Every circuit of a 30-pole panelboard needs its own earth terminal, and so do the feeder's four earth wires. All end on one bar in the cable gutter. Datum: midway between the bar's two studs, on the box's back; y runs toward the feeder's end.
- Two M6 studs at y ±230 mm stand 43 mm high on bare galvanised steel; washer and nut need 6.7 mm of that.
- Thirty branch terminals: 26 for stranded wire to 2 AWG (7.4 mm across), four for cable to 300 kcmil (16 mm).
- Four more for 300 kcmil at the feeder's end.
- Wires arrive from the inboard side. Every terminal screw must face forward.
- Up to 130 mm above the box's back, the gutter is free from 125 mm inboard, where the lug barrier ends, to 61 mm outboard.
- Earth faults reach 65 kA. Dry indoor air.
- Yearly need: 2,000.

Thirty-four terminals have to fit between studs 460 mm apart. I set 26 ports of 8 mm at 10.5 mm pitch and eight of 16.5 mm at 21 mm, which takes 26 × 10.5 + 8 × 21 = 441 mm. The far four large ports are the feeder's.

The bar is 6101-T6 aluminium, sawn from a 22 × 34 mm extrusion, drilled, tapped and tinned. Solid, that length is 0.97 kg, against 3.2 kg in copper, and it drills easily. Whether it bears a 65 kA fault has to be tested.

The large ports set the height: 3.25 mm of floor, 16.5 mm of port and 14.25 mm of thread for an M12 screw make 34 mm. With washer and nut that comes to 40.7 mm, within the studs' 43. The small ports lie higher, at 22 mm, and leave 8 mm of thread for M6 screws.

The ports run straight through the width, with a lead-in on the inboard side for stranded wire. All screws enter from the front. Two 7 mm holes, 460 mm apart, drop over the studs.

The model, in CadQuery:

```python
"""Ground bar."""

import cadquery as cq


def spaced(count, pitch, middle=0):
    """Evenly spaced places about a middle."""
    return [middle + pitch * (i - (count - 1) / 2) for i in range(count)]


M6_CLEAR = 7
SMALL_PORT, SMALL_PITCH = 8, 10.5  # for stranded wire to 2 AWG, 7.4 across
MEDIUM_PORT, MEDIUM_PITCH = 16.5, 21  # to 300 kcmil, 16 across
PORT_LEAD = 0.75
GROUND_STUDS = 460
GROUND_W, GROUND_L, GROUND_H = 22, 480, 34
# a row: its places, the diameter and height of its ports, the size of its screws
GROUND_SMALL = dict(places=spaced(26, SMALL_PITCH, middle=-83), port=SMALL_PORT, z=22, screw=6)
GROUND_LARGE = dict(places=spaced(8, MEDIUM_PITCH, middle=138.5), port=MEDIUM_PORT, z=11.5, screw=12)  # the far four take the feeder's earths
GROUND_HOLES = [(0, i * GROUND_STUDS / 2) for i in (-1, 1)]


def terminals(body, places, port, z, screw):
    """Cuts a row of cable ports with lead-ins, and taps a screw hole down into each."""
    mouth = cq.Plane(origin=(-GROUND_W / 2, 0, z), xDir=(0, 1, 0), normal=(-1, 0, 0))
    body = (
        body.copyWorkplane(cq.Workplane(mouth))
        .pushPoints([(u, 0) for u in places])
        .cskHole(port, port + 2 * PORT_LEAD, 90)
    )
    return (
        body.copyWorkplane(cq.Workplane("XY", origin=(0, 0, GROUND_H)))
        .pushPoints([(0, u) for u in places])
        .hole(screw, GROUND_H - z)
    )


bar = (
    cq.Workplane("XY")
    .box(GROUND_W, GROUND_L, GROUND_H, centered=(True, True, False))
    .edges("|Y")
    .fillet(1)
)
bar = (
    bar.copyWorkplane(cq.Workplane("XY", origin=(0, 0, GROUND_H)))
    .pushPoints(GROUND_HOLES)
    .hole(M6_CLEAR)
)
for row in (GROUND_SMALL, GROUND_LARGE):
    bar = terminals(bar, **row)

result = bar
```
